Please design the short horizontal guide that is bolted to the inner door panel and holds one end of a window regulator's crossing link at a fixed height, so that the glass stays level.

Positions run along the guide from the first of two M6 door bolts. The second is at 222 mm. The bolts come through the panel and need threads on the guide's side. An acetal slider, 14 mm long, 16.2 mm wide and 8.3 mm deep, runs in the guide on a ball with a 7.5 mm neck. Its centre travels from 15.5 to 143 mm, in a plane 5.5 mm behind the panel. The link's face is 14.5 mm behind the panel.

At motor stall the slider pushes sideways with up to 250 N. It must not fall out while the unit is being shipped, before it is bolted into a door. The guide gets wet. 100,000 a year.

The slider has to be held on all sides but one, where the ball's neck comes out. A C section does that in one strip: S355, 1.2 mm thick, punched and roll formed to 19 x 11 mm. Inside it leaves 0.4 mm across the slider and 0.3 mm in depth. The 10 mm gap between the lips clears the 7.5 mm neck.

The length is 240 mm, 9 mm past each bolt. With 250 N midway between the bolts, at 111 mm, the bending moment is greatest: about 14 N m, or roughly 50 MPa.

The lips are cut away at both ends. That makes room for nuts welded inside over the 6.6 mm holes, which a 10 mm gap would not allow, and it opens one end for the slider.

Once the slider is in, a tongue 2 mm high is lanced up from the back, 4 mm beyond the lips. Its square edge stops the slider while 10 mm of it is still under them. Zinc plating comes before lancing.

The part in FreeCAD (millimetres):

```python
"""Fixed channel.

X starts at the guide's end, so the first bolt is at x = 9. The panel's face is z = 0, and +Z points away from it.
"""

import math

import FreeCAD as App
import Part
from FreeCAD import Vector

M6_CLEAR = 6.6
RAIL_W = 19
RAIL_GAP = 10
RAIL_NOSE = 10
RAIL_H, RAIL_T = 11, 1.2
FIXED_L = 240
FIXED_HOLES = (9, 231)
FIXED_STOP = 215
FIXED_LIPS, STOP_L, STOP_H = (16, 211), 4, 2


def rounded_bar(length, width, height, radius):
    """A bar along X, centred on the section, its long edges rounded."""
    bar = Part.makeBox(length, width, height, Vector(0, -width / 2, (RAIL_H - height) / 2))
    edges = [e for e in bar.Edges if abs(e.tangentAt(e.FirstParameter).x) > 0.99]
    return bar.makeFillet(radius, edges)


def channel(length, lips):
    """A C section along X, its back on z = 0."""
    rail = rounded_bar(length, RAIL_W, RAIL_H, 2 * RAIL_T)
    inside = rounded_bar(length, RAIL_W - 2 * RAIL_T, RAIL_H - 2 * RAIL_T, RAIL_T)
    gap = Part.makeBox(length, RAIL_GAP, RAIL_H, Vector(0, -RAIL_GAP / 2, RAIL_H / 2))
    rail = rail.cut(inside).cut(gap)

    for end, lip in zip((0, length), lips):
        reach = abs(lip - end)
        rail = rail.cut(
            Part.makeBox(
                2 * reach, RAIL_W, RAIL_H, Vector(end - reach, -RAIL_W / 2, RAIL_H - 2 * RAIL_T)
            )
        )
        for side in (1, -1):  # a 45 degree corner of the flat strip, carried round the bend
            bend = 1.5 * RAIL_T
            flat = (RAIL_W - RAIL_T) / 2 - bend - RAIL_NOSE / 2
            sections = []
            for run in (0.1, 2, 3, 4, 5, RAIL_H + 1):
                angle = min(max((run - flat) / bend, 0), math.pi / 2)
                rise = max(run - flat - bend * math.pi / 2, 0)
                point = Vector(
                    end,
                    side * (RAIL_NOSE / 2 + min(run, flat) + bend * math.sin(angle)),
                    RAIL_T / 2 + bend * (1 - math.cos(angle)) + rise,
                )
                along = Vector(run, 0, 0)
                through = Vector(0, -side * math.sin(angle), math.cos(angle)) * (0.75 * RAIL_T)
                corners = [
                    point - along - through,
                    point + along - through,
                    point + along + through,
                    point - along + through,
                ]
                sections.append(Part.makePolygon(corners + corners[:1]))
            rail = rail.cut(Part.makeLoft(sections, True, True))
    return rail


staked = True

rail = channel(FIXED_L, FIXED_LIPS)
for x in FIXED_HOLES:
    rail = rail.cut(Part.makeCylinder(M6_CLEAR / 2, RAIL_T, Vector(x, 0, 0)))

if staked:  # lanced from the back once the slider is in; its square edge stops the slider under the lips
    half = RAIL_W / 2 - 3
    profile = Part.makePolygon(
        [
            Vector(FIXED_STOP, -half, 0),
            Vector(FIXED_STOP + STOP_L, -half, 0),
            Vector(FIXED_STOP, -half, STOP_H),
            Vector(FIXED_STOP, -half, 0),
        ]
    )
    stop = Part.Face(profile).extrude(Vector(0, 2 * half, 0))
    rail = rail.fuse(stop.translated(Vector(0, 0, RAIL_T))).cut(stop)

result = rail.removeSplitter()
Part.show(result)
```
